Sixteen folding propeller blades on a spraying drone each turn on a bush, clamped between a lower and an upper plate by an M6 screw through its middle. That makes 3,200 a year.

Stacked round the bush, from below:
1. a nylon washer, 2 mm thick;
2. the blade's boss, nylon, 14 mm high with a bore of 10.1 mm;
3. a second nylon washer, 2 mm;
4. a wave washer, 2.3 mm high when free and 0.5 mm when flat, which presses with 90 N at 1.5 mm.

The screw must be fully tight while the blade still swings by hand against a light, steady friction. In flight the blade pulls sideways on the bush with about 3.2 kN. Spray and wash water reach the joint, and nobody greases it.

Length is what matters here. Washers and boss add up to 18 mm, and the wave washer should work at 1.5 mm, so the bush is 19.5 mm long. The screw then clamps plate, bush and plate solid. Only the wave washer's 90 N acts on the blade, and it stays 1 mm from flat.

The outside is 10 mm, which gives 0.1 mm of play in the blade. The pull spreads over 10 x 14 mm, or 3,200 / 140 = 23 MPa on the nylon. A 6.1 mm bore keeps the bush close on the screw.

303 stainless resists rust in the wet joint, gives the nylon a smooth face to turn on, and cuts cleanly on a bar lathe. The outer edges have 0.3 mm chamfers so that the blade slides on, and the parts are tumbled to remove burrs.

The part in build123d (millimetres):

```python
"""Blade bush."""

import functools
from build123d import *

BUSH_D = 10
BUSH_BORE = 6.1
BOSS_T = 14
WASHER_T = 2
WAVE_GAP = 1.5
BUSH_L = BOSS_T + 2 * WASHER_T + WAVE_GAP  # the screw clamps the upper plate on the bush; only the wave washer presses on the blade
BOTTOM = (Align.CENTER, Align.CENTER, Align.MIN)


def rounds(points, d, start, end, plane=Plane.XY, mode=Mode.ADD):
    """Cylinders at points of a plane, from start to end along its normal."""
    with Locations(*[plane.location * Pos(u, v, min(start, end)) for u, v in points]):
        Cylinder(d / 2, abs(end - start), align=BOTTOM, mode=mode)


def holes(points, d, start, end, plane=Plane.XY):
    rounds(points, d, start, end, plane, Mode.SUBTRACT)


CENTRE = [(0, 0)]


@functools.cache
def make_blade_bush():
    with BuildPart() as bush:
        rounds(CENTRE, BUSH_D, 0, BUSH_L)
        chamfer(bush.edges().filter_by(GeomType.CIRCLE), 0.3)
        holes(CENTRE, BUSH_BORE, 0, BUSH_L)
    return bush.part


result = make_blade_bush()
```
